- Spaces two steel plates that are screwed together through the front of a padded vest, so that the cloth between them isn't crushed.
- Screw: M6, tightened to 5 Nm, which clamps with about 4.2 kN. One spacer goes on each of two screws.
- Between the plates: cloth 4 thick and a strap 2 thick. Both must keep their place without being squeezed hard.
- The hole in the cloth can be cut to suit, up to 12.
- Washed with the vest.
- 40 a year.

The screw's clamp must go from plate to plate through metal, or the joint loosens as the padding settles. So the spacer is a plain ring, as long as what lies between the plates: 4 of cloth and 2 of strap make 6.

The bore is 6.6 for the M6 screw. With 10 outside, the ring has 44 mm² of section, and 4.2 kN puts 95 MPa on it, under half of what 304 yields at. A larger ring would only ask for a larger hole in the cloth.

Stainless steel stands the washing and won't stain the vest. It is turned and drilled from bar, and the two faces are cut square so that the plates lie parallel.

The model, in CadQuery:

```python
"""Chest eyelet. The screws clamp through it; it leaves room for the cloth and the lift straps."""

import cadquery as cq

CLOTH = 4
WEBBING_T = 2
CLOTH_GRIP = CLOTH + WEBBING_T
EYELET_D = 10
CLEAR = {3: 3.4, 4: 4.5, 5: 5.5, 6: 6.6, 8: 9, 10: 11, 12: 12.5}

outside = EYELET_D
bore = CLEAR[6]
width = CLOTH_GRIP

result = cq.Workplane("XY").circle(outside / 2).circle(bore / 2).extrude(width)
```
